Dirty air has to cross the 47 mm between the chassis deck of a robot vacuum and the underside of its lift-out dust bin, under 20 kPa of suction. Upward from the deck, on the duct's axis: a rubber sleeve's flange, 64 mm outside, 52 inside and 1.5 thick, lies on the deck and must be clamped tight, while its fold stands 13 mm high and 54 mm across; the head's pipe, 36 mm outside, moves inside it up to 19 mm height and sways by 5 mm; the casing above has a 50 mm hole between 41 and 45 mm, and a foam ring of 44 × 33 × 4 mm must seal the bin's 32 mm inlet. The deck has two 2.3 mm screw holes, 36 mm to either side, and 3,000 ducts are needed yearly.

This duct clamps one seal, carries another and leaves room for a moving pipe between them. An ABS injection moulding does all three in one piece.

The foot is a flange of 66 × 84 mm, 2.5 mm thick. Two 6 mm pads round its screw holes stand on the deck and stop the flange 1.2 mm above it. So the rubber is squeezed by a fifth, however hard the screws are driven.

Over the fold the bore is 56.8 mm, which leaves 1.4 mm a side, and it stays wide up to 20 mm, above the pipe's highest point. It then narrows until the outside is 45.7 mm and passes the casing's hole with 2.1 mm to spare.

The top, at 44 mm, has a 32 mm opening and a flat rim for the foam ring. The 3 mm left under the bin squeeze it by a quarter. The inside widens only downward, so one core draws out of it.

CAD program (build123d, mm):

```python
"""Riser. It clamps the gaiter's flange, gives its fold room, and carries the bin's gasket.

z is measured up from the floor the robot stands on: the deck's top is at z = 93, and the duct's axis at x = -120, y = 0.
"""

import math
from build123d import *

SIDES = (1, -1)


def tan(degrees):
    return math.tan(math.radians(degrees))


def both(points):
    """Points of the left side, and those of the right."""
    return [(p[0], side * p[1], *p[2:]) for side in SIDES for p in points]


WALL = 2.5
DRAFT = 1
CORNER = 1.2
CLEAR = 3.3
CRADLE = [(-220, 138, 0), (-21, 138, 68), (-2, 250, 300), (0, 360, 0), (-220, 360, 0)]
PLATFORM = (89, 93)
GAITER, GAITER_Z = (64, 52, 1.5), (80, 106)  # flange outside, inside and thickness; collar's foot and crest
INLET_AT, DUCT = (-120, 0), 32
BIN_GAP = 2
BIN_FLOOR = CRADLE[0][1] + BIN_GAP
CUT = Mode.SUBTRACT


def oblong(x0, x1, y0, y1, r=0):
    return [(x0, y0, r), (x1, y0, r), (x1, y1, r), (x0, y1, r)]


def centred(x, y, length, width, r=0):
    return oblong(x - length / 2, x + length / 2, y - width / 2, y + width / 2, r)


def outline(corners, grow=0.0, height=0.0):
    """A closed wire through corners (x, y, radius), offset outward by grow."""
    spots = [Vector(x, y, height) for x, y, _ in corners]
    sense = math.copysign(1, sum(a.X * b.Y - b.X * a.Y for a, b in zip(spots, spots[1:] + spots[:1])))
    turns = []
    for k, (spot, (_, _, r)) in enumerate(zip(spots, corners)):
        come, go = (spot - spots[k - 1]).normalized(), (spots[(k + 1) % len(spots)] - spot).normalized()
        angle = math.atan2(come.cross(go).Z, come.dot(go))
        out = Vector(come.Y + go.Y, -come.X - go.X).normalized() * sense
        spot = spot + out * (grow / math.cos(angle / 2))
        convex = math.copysign(1, angle * sense)
        r = max(r + convex * grow, 0.3) if r else 0
        run = r * abs(math.tan(angle / 2))
        turns.append((spot - come * run, spot - out * (convex * r * (1 / math.cos(angle / 2) - 1)), spot + go * run, r))
    edges = []
    for (a, mid, b, r), after in zip(turns, turns[1:] + turns[:1]):
        edges += [Edge.make_three_point_arc(a, mid, b)] if r else []
        edges.append(Edge.make_line(b, after[0]))
    return Wire(edges)


def stack(corners, levels, on=Plane.XY):
    """An outline carried through levels (height, offset): drafts, chamfers and steps."""
    return Solid.make_loft([on * outline(corners, grow, height) for height, grow in levels], ruled=True)


def pad(corners, start, end, draft=DRAFT, grow=0.0, on=Plane.XY):
    """An outline extruded from start to end; it narrows toward end by the draft."""
    if not draft:
        return Solid.extrude(Face(on * outline(corners, grow, start)), on.z_dir * (end - start))
    return stack(corners, [(start, grow), (end, grow - abs(end - start) * tan(draft))], on)


def turned(profile, at=(0, 0), on=Plane.XY):
    """A profile of (radius, height) revolved about the plane's normal through at."""
    face = Face(Wire.make_polygon([(r, 0, h) for r, h in profile]))
    return on * (Pos(*at[:2]) * Solid.revolve(face, 360, Axis.Z))


def post(at, d, start, end, draft=DRAFT, on=Plane.XY):
    """A round boss or hole, d across at start; it narrows toward end by the draft."""
    return turned([(0, start), (d / 2, start), (d / 2 - abs(end - start) * tan(draft), end), (0, end)], at, on)


def rod(at, d, start, end, on=Plane.XY):
    return post(at, d, start, end, 0, on)


def inside_corners(part):
    """The edges in which two faces of a part meet in a sharp inside corner."""
    seen, found = {}, ShapeList()
    for face, edge in ((face, edge) for face in part.faces() for edge in face.edges()):
        if (first := seen.setdefault(edge, face)) is not face:
            a, b = first.normal_at(edge @ 0.5), face.normal_at(edge @ 0.5)
            found += [edge] * (a.get_angle(b) > 40 and a.cross(b).dot(edge % 0.5) > 0)
    return found


def riser_screws():
    return both([(INLET_AT[0], 36)])


foot, top, bell, neck = PLATFORM[1] + 0.8 * GAITER[2], BIN_FLOOR - 3, GAITER[1] / 2 + 2.4, DUCT / 2 + 4.4
waist = GAITER_Z[1] + 7
with BuildPart() as riser:
    add([pad(centred(*INLET_AT, 66, 84, 30), foot, foot + WALL), turned([(0, foot + 1), (bell + WALL, foot + 1), (bell + WALL - 0.3, waist + 0.7), (neck + WALL + 0.1, waist + 14.7), (neck + WALL - 0.1, top), (0, top)], INLET_AT)])
    fillet(inside_corners(riser.part), CORNER)
    add([post(at, 6, foot + 0.5, PLATFORM[1], DRAFT) for at in riser_screws()])
    add(turned([(0, foot - 1), (bell, foot - 1), (bell - 0.3, waist), (neck + 0.1, waist + 14), (neck - 0.1, top - WALL), (DUCT / 2, top - WALL), (DUCT / 2, top + 1), (0, top + 1)], INLET_AT), mode=CUT)
    fillet(inside_corners(riser.part).filter_by_position(Axis.Z, waist, top), CORNER)
    add([rod(at, CLEAR, foot - 3, foot + 4) for at in riser_screws()], mode=CUT)

result = riser.part
```
